A 3,000 rpm servo motor with 15 N m at its peak drives a robot's wrist through this pinion, deep inside a greased gear case. From the motor's flange, its 24 mm shaft begins at a collar at 6 mm and ends at 50, with an 8 × 7 × 32 key and an M8 thread in its end; the mating gear, module 2 with 55 teeth at 79 mm centres, lies from 96 to 110, and a needle bearing for a 40 mm journal waits from 140.5 to 152.5. The pinion comes out with the motor, so it must slide into that bearing blind. The works can hob but not grind teeth; 1,500 a year.

The centres leave 24 teeth. They start 45 mm beyond the end of the motor's shaft, and at peak they push with 15 / 0.024 = 625 N. Left overhung, that would bend the motor's shaft and tilt the teeth in their mesh, so I run the pinion on past the teeth as a 40 mm spigot into the needle bearing.

It is one piece of 42CrMo4, tempered before cutting since no quench may follow the hob. The spigot alone is induction-hardened and ground for the rollers.

The teeth run from 95 to 111, 1 mm past the gear on each side. The hub is 42 mm across and the spigot 40, both below the 43 mm root circle, so the hob runs clear at both ends. The 24 mm bore reaches 76, then opens to 32 mm. A washer and a long M8 screw go in there and pull the pinion against the motor's collar. The spigot's lead-in finds the bearing.

The part in CadQuery (millimetres):

```python
"""J5 pinion."""

import math
import cadquery as cq

LEAD = 0.5  # lead-in chamfer
KEY_W, KEY_H, KEY_SUNK = 8, 7, 4  # DIN 6885 A; sunk: depth in the shaft


def polar(r, angle, x=0, y=0):
    return (x + r * math.cos(math.radians(angle)), y + r * math.sin(math.radians(angle)))


PRESSURE_ANGLE, BACKLASH = 20, 0.07


def tooth_half_angle(module, teeth, r, backlash=BACKLASH):
    """Half an involute tooth's thickness at radius r, in degrees."""
    pressure = math.radians(PRESSURE_ANGLE)
    here = math.acos(min(1, module * teeth / 2 * math.cos(pressure) / r))
    return math.degrees((math.pi * module / 2 - backlash) / (module * teeth) + math.tan(pressure) - pressure - math.tan(here) + here)


def gear_sketch(module, teeth, z, backlash=BACKLASH):
    pitch, step = module * teeth / 2, 360 / teeth
    radii = (pitch - 0.9 * module, pitch, pitch + module)
    root, halves = pitch - 1.25 * module, [tooth_half_angle(module, teeth, r, backlash) for r in radii]
    foot = halves[0] + math.degrees(0.24 * module / root)
    sketch = cq.Workplane("XY", origin=(0, 0, z))
    for k in range(teeth):
        rising, falling = ([polar(r, k * step + way * a) for r, a in zip((root, *radii), (foot, *halves))] for way in (-1, 1))
        sketch = sketch.lineTo(*rising[0]) if k else sketch.moveTo(*rising[0])
        sketch = (
            sketch.lineTo(*rising[1])
            .threePointArc(rising[2], rising[3])
            .threePointArc(polar(radii[2], k * step), falling[3])
            .threePointArc(falling[2], falling[1])
            .lineTo(*falling[0])
        )
    return sketch.close()


MOTOR_COLLAR = 6
SPIGOT_D, SPIGOT_END = 40, 152
MODULE, TEETH = 2, 24
COLLAR_D, TEETH_START, TEETH_END = 42, 95, 111
SHAFT_D, SHAFT_END, BORE_D = 24, 76, 32

collar_r, tip_r, spigot_r = COLLAR_D / 2, MODULE * (TEETH + 2) / 2, SPIGOT_D / 2
shaft_r, bore_r = SHAFT_D / 2, BORE_D / 2
keyway_top = shaft_r + KEY_H - KEY_SUNK + 0.3

# (radius, height), with a lead-in on every standing edge
profile = [
    (collar_r - LEAD, MOTOR_COLLAR),
    (collar_r, MOTOR_COLLAR + LEAD),
    (collar_r, TEETH_START),
    (tip_r - LEAD, TEETH_START),
    (tip_r, TEETH_START + LEAD),
    (tip_r, TEETH_END - LEAD),
    (tip_r - LEAD, TEETH_END),
    (spigot_r, TEETH_END),
    (spigot_r, SPIGOT_END - LEAD),
    (spigot_r - LEAD, SPIGOT_END),
    (bore_r + LEAD, SPIGOT_END),
    (bore_r, SPIGOT_END - LEAD),
    (bore_r, SHAFT_END),
    (shaft_r + LEAD, SHAFT_END),
    (shaft_r, SHAFT_END - LEAD),
    (shaft_r, MOTOR_COLLAR + LEAD),
    (shaft_r + LEAD, MOTOR_COLLAR),
]
blank = cq.Workplane("XZ").polyline(profile).close().revolve(360, (0, 0, 0), (0, 1, 0))

keyway = cq.Workplane("XY", origin=(0, 0, MOTOR_COLLAR)).box(
    keyway_top, KEY_W, SHAFT_END - MOTOR_COLLAR, centered=(False, True, False)
)
teeth = gear_sketch(MODULE, TEETH, MOTOR_COLLAR - 1).extrude(SPIGOT_END - MOTOR_COLLAR + 2)

result = blank.cut(keyway).intersect(teeth)
```
